The hollow base of a bench robot is closed from below by a thin round cover. Dust and splashed water must stay out of the wiring inside, and this gasket does that.

- Seat in the base: a flat ring-shaped step, 97 mm inside and 105 mm outside diameter, 1 mm deep.
- Cover: aluminium sheet, 1.5 mm thick. It lands metal to metal on the base outside the step, and so closes the step at exactly 1 mm.
- The cover is held by three M3 screws on a 110 mm circle.
- Protection IP54, 0 to 50 °C, no movement.
- The cover comes off now and then for work on the cable.
- 3,000 a year.

The cover is thin and held at only three points, 115 mm apart along the circle. A hard gasket would bow it between the screws, so I take soft foam. It must have closed cells, as open ones would soak up splashed water and pass it inward. The ring is 1.5 mm thick and is squeezed into 1 mm, a third of its height. The cover stops on metal, so nobody can crush it further.

The outside is 104.4 mm, which leaves 0.3 mm all round for dropping it into the step. The bore is 96 mm, so the foam covers the step's full inner edge and overhangs it by 0.5 mm. A plain flat ring needs only a steel-rule die, which is cheap at this number.

CAD program (FreeCAD, mm):

```python
"""Base cover gasket."""

import FreeCAD as App
import Part
from FreeCAD import Vector

BASE_ROOM = dict(r=48.5, rebate=52.5, foam=1.5)

inner = BASE_ROOM["r"] - 0.5
outer = BASE_ROOM["rebate"] - 0.3

piece = Part.makeCylinder(outer, BASE_ROOM["foam"]).cut(Part.makeCylinder(inner, BASE_ROOM["foam"]))

result = piece
Part.show(result)
```
